- Closes the open end of a rotary valve's casing and carries the lower end of its rotor. Datum: the casing's end face.
- Casing: bore 20.000 to 20.013 mm, 3.5 mm deep before the rotor chamber; 22 mm outside. A line across its end face marks one end of the rotor's turn.
- Rotor: 15.94 mm between shoulders. The fixed top bearing stops it 19.5 mm inside the datum. It needs 0.06 mm of end float.
- Spindle: 4.97 mm, ending 3.5 mm outside the datum, with a line across its end. It turns 90 degrees.
- A screwed cap, 21.5 mm inside, comes down onto this part 1.5 mm outside the datum. Beyond that it leaves a recess of 8.5 mm diameter, to 4 mm from the datum.
- Side load from the spindle about 20 N, oiled, in damp breath.
- Must stay put with the cap off, come out with a light tap on the spindle, and show both ends of the rotor's turn.
- 800 a year.

The plate must hold without its cap, so it is a light press fit. The spigot is 20.025 mm js7, which stays tight even in a casing at 20.013. A 0.6 mm lead starts it straight.

The float fixes the spigot's length: 19.5 - 15.94 - 0.06 = 3.5 mm. A 21 mm flange, 1.5 mm thick, stops it on the casing's end face and passes inside the cap.

A 7.5 mm boss carries the 5 mm bore out flush with the spindle's end. That gives nearly 7 mm of bearing with 0.03 mm of clearance, and 20 N over it is only about 0.6 MPa. Two crossed grooves, 1 mm wide and 0.3 mm deep, lie in the boss's face beside the spindle's own line, one for each end of the turn.

It is turned from free-cutting brass C360 and left unplated, since plating would spoil both fits.

The part in OpenSCAD (millimetres):

```openscad
/*
Bearing plate. Tapped in up to its flange with its marks on the casing's; they show both ends of the rotor's swing. A tap on the spindle drives it out.

z = 0 is the middle of the rotor chamber, 11.5 mm inside the casing's end face, and z rises into the casing.
*/

$fn = 96;

CASING = 22;
CASING_END = -11.5;
CHAMBER = 20;
CHAMBER_HALF = 8;
SHORT_JOURNAL = 5;
PLATE_PRESS = 0.025;
MARK = 1;
MARK_DEEP = 0.3;
PLATE_END = -13;
SPINDLE_END = -15;

eps = 0.01;

// A half section of (radius, z), revolved about z.
module turned(corners) {
    rotate_extrude()
        polygon(corners);
}

// Witness marks across the face at z, which looks down.
module marked(z, headings) {
    difference() {
        children();
        for (heading = headings)
            rotate([0, 0, heading])
                translate([-CASING, -MARK / 2, z - eps])
                    cube([2 * CASING, MARK, MARK_DEEP + eps]);
    }
}

module plate_blank() {
    r = (CHAMBER + PLATE_PRESS) / 2;
    hole = SHORT_JOURNAL / 2;
    turned([
        [hole + 0.3, -CHAMBER_HALF],
        [r - 0.2, -CHAMBER_HALF],
        [r, -CHAMBER_HALF - 0.6],
        [r, CASING_END],
        [10.5, CASING_END],
        [10.5, PLATE_END],
        [3.75, PLATE_END],
        [3.75, SPINDLE_END],
        [hole, SPINDLE_END],
        [hole, -CHAMBER_HALF - 0.3]
    ]);
}

marked(SPINDLE_END, [0, 90])
    plate_blank();
```
